Pull handle along the lower edge of a clear PVC hood front. It also carries the magnet that tells the machine the hood is shut. Datum: the pane's lower outer edge; up along the pane, outward from its outer face.

- The pane is 222 mm wide, 3 mm thick, and leans back 25°.
- The machine's fixed front lies 6 mm behind the pane's outer face. Below the pane a fixed lip comes closer: its top corner is 3.7 mm behind that face's plane and 2.4 mm below the edge. Neither may be touched.
- Bar magnet 30 x 5 x 5 mm, level, at mid-width. The reed switch lies about 20 mm behind the outer face and 7 mm below the edge; the magnet's middle must be within 23 mm of it.
- Fingers pull outward and up with as much as 100 N.
- Acid drips and gloved hands.
- Quantity: 60 a year.

One J-shaped PVC profile, sawn to 222 mm, does all three jobs: it grips the pane, gives a finger hold and houses the magnet. PVC takes the same solvent cement as the pane.

The pane stands on an 8 x 8 mm bead and is cemented to a 22 mm high back strip. Above, the profile turns outward and down to form a hook with a 16 mm finger gap. Its walls are 3 mm. With 100 N spread over 80 mm of hand at an 8 mm lever, they see about 7 MPa.

The magnet's slot is milled into the back of the bead, 4 mm below the pane's edge, which puts the magnet about 21 mm from the switch, within the 23 mm allowed. It is 35.6 x 5.2 mm with round ends, so 30.4 mm is straight and the square-ended magnet fits. At 6 mm deep it leaves 2 mm of bead in front. The bead's back clears the fixed lip by 0.7 mm.

In a slot only as deep as the magnet, the magnet would lie bare in the mouth, where acid running down the pane's inside reaches it, and strong nitric acid eats both its epoxy coat and the metal. So the slot is 1 mm deeper, and is closed flush with a 1 mm PVC strip, cut to the slot's outline and cemented in all round once the magnet is in.

The part in CadQuery (millimetres):

```python
"""Acid handle. X runs along the pane's edge from mid-width, Y up along the pane, Z outward from its outer face.
The brief's datum, the pane's lower outer edge, lies at Y = 3."""

import cadquery as cq

WASTE_X = 71
ACID_X, ETCH_X = 264, 501  # middles of the two hoods of the main unit
PANE = 3
HOODS = {"waste": (WASTE_X, 64), "acid": (ACID_X, 111), "etch": (ETCH_X, 78)}  # middle, half width
PANE_FOOT = 3  # the front pane stands on the handle's bead
HANDLE_SECTION = [(-5, -PANE), (PANE_FOOT, -PANE), (PANE_FOOT, 0), (25, 0), (25, 22), (11, 22), (11, 19), (22, 19), (22, 3), (PANE_FOOT, 3), (PANE_FOOT, 5), (-5, 5)]  # up the slope, outward
MAGNET_S = -1
MAGNET_W = 5
MAGNET_COVER_T = 1  # a PVC strip, cemented in flush over the magnet, keeps acid off it
MAGNET_SLOT = (35.6, 5.2)


def handle(half):
    slot = (
        cq.Workplane("XY", origin=(0, MAGNET_S, -PANE))
        .slot2D(*MAGNET_SLOT)
        .extrude(MAGNET_W + MAGNET_COVER_T)
    )
    return cq.Workplane("YZ").polyline(HANDLE_SECTION).close().extrude(half, both=True).cut(slot)


result = handle(HOODS["acid"][1])
```
